Each wrist joint of a robot arm needs a disc that carries the gear's output to the next link. Datum: the next link's face; plus is toward the gear.

- Next link: pilot bore 62 mm, free to −4 and at least 48 mm wide from there to −9; twelve M3 threads on 72 mm from 0°; a 3 mm dowel at 15°. Its screws are driven from the gear side.
- Gear output: 52 mm across, face at 5.5, eight M4 threads on 40 mm. Its screws come from the link side.
- Housing: 80 mm bore, with a greased O-ring from 2.5 to 5 that runs on a 79 mm rim.
- A 13 mm cable tube is fixed at the centre; its 10 mm bore must continue through.
- Fixed gear parts begin at 7.5. Up to 12 they are no more than 64 mm across, which leaves room round them for the heads of the link's screws.

Peak torque is 54 N m and tilting moment 20 N m. IP54. 3,000 a year.

Aluminium 6061-T6 is light, which counts at the end of an arm, and is quickly turned. A hard anodised rim gives the O-ring a surface that wears slowly. The rim is 79 mm across and ends in a 20° lead-in, 1.2 mm long, so that it enters the seal without cutting it.

A 61.96 mm spigot, 3 mm high, centres the next link. On the other side a 52 mm recess, 1.5 mm deep, centres the gear. The two screw rings pass in opposite directions. Through the friction of its faces, the gear's ring must carry 54 / 0.020 = 2,700 N. Eight M4 at 4 kN each and a friction of 0.12 give 3,800 N.

The cable tube is bonded in a 13.05 mm seat, 6.5 mm long, and stops on a ledge where the 10 mm bore goes on.

The part in CadQuery (millimetres):

```python
"""Wrist output flange."""

import math
import cadquery as cq

CLEAR = {2: 2.4, 2.5: 2.9, 3: 3.4, 4: 4.5, 5: 5.5, 6: 6.6, 8: 9}
LEAD = 0.5  # lead-in chamfers and broken edges
PLAY = 0.04  # comes off each pilot's diameter
BOND = 0.05  # room for retaining compound, on the diameter
PRESS = 0.02  # dowel holes are this much under or over size
RING_SCREWS = 12
SEAL_LEAD = 1.2
EDGE = 0.3  # small lead-ins


def circle(diameter, count, first=0):
    """Places on a bolt circle."""
    return [(diameter / 2 * math.cos(a), diameter / 2 * math.sin(a)) for a in (math.radians(first + 360 * k / count) for k in range(count))]


# The face by which one link is screwed to the next: a pilot bore, a ring of threads and a dowel.
pilot_bore = 62
spigot = 3
pcd = 72
m = 3

mouth = 80  # bore in which the output flange turns
flange = 7  # output flange's thickness
output = 52  # gear: output ring's diameter
output_pcd = 40
output_m = 4
output_count = 8
tube = 12  # cable tube's bearing: bore

recess = 1.5
face = flange - recess  # the gear's output face
land = mouth - 1  # output flange's rim, on which the joint seal runs; the gear's flange is as wide
tube_body = tube + 1
tube_bore = tube - 2
tube_start = 2 - spigot


def slope(degrees):
    return math.tan(math.radians(degrees))


def chamfered(corners):
    """Corners (r, z) of a half section; (r, z, c) is broken by c."""
    points = []
    for k, corner in enumerate(corners):
        if len(corner) == 2:
            points.append(corner)
            continue
        for other in (corners[k - 1], corners[(k + 1) % len(corners)]):
            part = corner[2] / math.dist(corner[:2], other[:2])
            points.append(tuple(a + (b - a) * part for a, b in zip(corner[:2], other)))
    return points


def flange_section():
    """The rim enters the joint seal on a lead-in of 20 degrees."""
    rim, pilot, seat = land / 2, (pilot_bore - PLAY) / 2, (tube_body + BOND) / 2
    return [(tube_bore / 2, -spigot, EDGE), (pilot, -spigot, LEAD), (pilot, 0), (rim, 0, LEAD), (rim, flange - SEAL_LEAD), (rim - SEAL_LEAD * slope(20), flange),
            (output / 2, flange, LEAD), (output / 2, face), (seat, face, LEAD), (seat, tube_start), (tube_bore / 2, tube_start)]


result = (
    cq.Workplane("XZ")
    .polyline(chamfered(flange_section()))
    .close()
    .revolve(360, (0, 0, 0), (0, 1, 0))
    .copyWorkplane(cq.Workplane("XY", origin=(0, 0, -spigot)))
    .pushPoints(circle(pcd, RING_SCREWS))
    .circle(CLEAR[m] / 2)
    .cutBlind(spigot + flange)
    .pushPoints(circle(output_pcd, output_count))
    .circle(CLEAR[output_m] / 2)
    .cutBlind(spigot + flange)
    .pushPoints(circle(pcd, 1, 180 / RING_SCREWS))  # dowel
    .circle((m - PRESS) / 2)
    .cutBlind(spigot + flange)
)
```
